Hold a 48 mm plastic rod tube to the back of a winch, please, at an angle the user can change. The datum is the tube's axis at mid-height of the grip. The winch offers a nylon lug, 22 mm thick, with an M6 bolt through it 52 mm from the tube's axis and 4 mm below the datum. On the lug's near side lies a toothed steel disc, 3 mm thick. It has an upright tab, 24.8 × 11.8 mm with round ends and 2.56 mm high, by which your part must turn with it. The bolt's head presses on the near side. A locknut on the far side can draw your part in against the lug, and that should also tighten the grip on the tube. With both slack, the holder must slide 2 mm sideways to free the teeth. The tube must lock at up to 45° either way from upright, and the winch's round back, 102 mm in radius, stands 26.6 mm beyond the bolt. A bent rod puts 30 N·m about the bolt. Salt water. 12,000 a year.

One strip can be grip, hinge and spring together: a hoop round the tube with two arms that straddle the lug. I blank it from quarter-hard 316 stainless, 50.8 × 2.66 mm, bend the arms, roll the hoop, then tumble and passivate it.

The arms stand 28 mm apart. Lug and disc take up 25 mm, so 3 mm is left on the far side. That is the travel by which the locknut closes the hoop, and when slack it gives the 2 mm to free the teeth.

The near arm has a 25 × 12 mm slot for the disc's tab, the far arm a 6.6 mm hole for the bolt. The slot is the weak place. The disc's tab presses on its sides at points 13 mm apart, so if the tab took all 30 N·m, each would get about 2300 N. One of these forces bends the strip between the slot and the arm's end, which is 6.5 mm wide. As a beam built in at both ends of the 25 mm slot, it would reach about 430 MPa. Annealed 316 can yield at 205 MPa and might bend there under a hard pull, so the strip is quarter-hard, with a yield of at least 515 MPa. The arms' upper corners must be cut to clear the winch when the tube leans toward it, but a 19 mm cut would leave only 5.6 mm beside the slot's upper end. A 12 mm cut leaves 10.5 mm there and still clears the winch by about 5 mm at 45°.

The bends have a 3 mm inner radius, which is more than the strip's thickness, so quarter-hard 316 takes them without cracking. The arms' upper corners are cut back 12 mm and the others rounded.

The part in CadQuery (millimetres):

```python
"""Band clamp, of quarter-hard 316 strip."""

from math import asin, atan, cos, degrees, hypot, radians, sin
import cadquery as cq

TUBE_D = 48
BAND_T, BAND_W, BAND_R, BAND_FLAT, ARM_GAP, BAND_ARM, BAND_CHAMFER = 2.66, 50.8, 3, 2.8, 28, 64.5, 12
BOLT_AT, BOLT_HOLE, BAND_SLOT = (52, -4), 6.6, (25, 12)
BAND_BORE = TUBE_D / 2
BAND_SPAN = BAND_BORE + BAND_T + BAND_R
BAND_ANGLE = degrees(asin((ARM_GAP / 2 + BAND_T + BAND_R) / hypot(BAND_SPAN, BAND_FLAT)) + atan(BAND_FLAT / BAND_SPAN))


def polar(r, angle):
    return cq.Vector(r * cos(radians(angle)), r * sin(radians(angle)))


r, centre = BAND_BORE, polar(BAND_SPAN, BAND_ANGLE) + polar(BAND_FLAT, BAND_ANGLE - 90)


def outline(out):
    """The filled outline of hoop and arms, out from the band's inner face."""
    hoop = polar(r + out, BAND_ANGLE)
    start, middle, end = (
        centre + polar(BAND_R + BAND_T - out, angle)
        for angle in (180 + BAND_ANGLE, 225 + BAND_ANGLE / 2, 270)
    )
    return (
        cq.Workplane("XY")
        .workplane(offset=-BAND_W / 2)
        .moveTo(BAND_ARM, ARM_GAP / 2 + out)
        .lineTo(end.x, end.y)
        .threePointArc((middle.x, middle.y), (start.x, start.y))
        .lineTo(hoop.x, hoop.y)
        .threePointArc((-r - out, 0), (hoop.x, -hoop.y))
        .lineTo(start.x, -start.y)
        .threePointArc((middle.x, -middle.y), (end.x, -end.y))
        .lineTo(BAND_ARM, -ARM_GAP / 2 - out)
        .close()
        .extrude(BAND_W)
    )


band = outline(BAND_T).cut(outline(0))
band = band.faces(">X").edges(">Z").chamfer(BAND_CHAMFER)
band = band.edges("|Y").fillet(2)

slot = cq.Workplane("XZ").center(*BOLT_AT).slot2D(*BAND_SLOT, 90).extrude(r)
bolt_hole = cq.Workplane("XZ").center(*BOLT_AT).circle(BOLT_HOLE / 2).extrude(-r)

result = band.cut(slot).cut(bolt_hole)
```
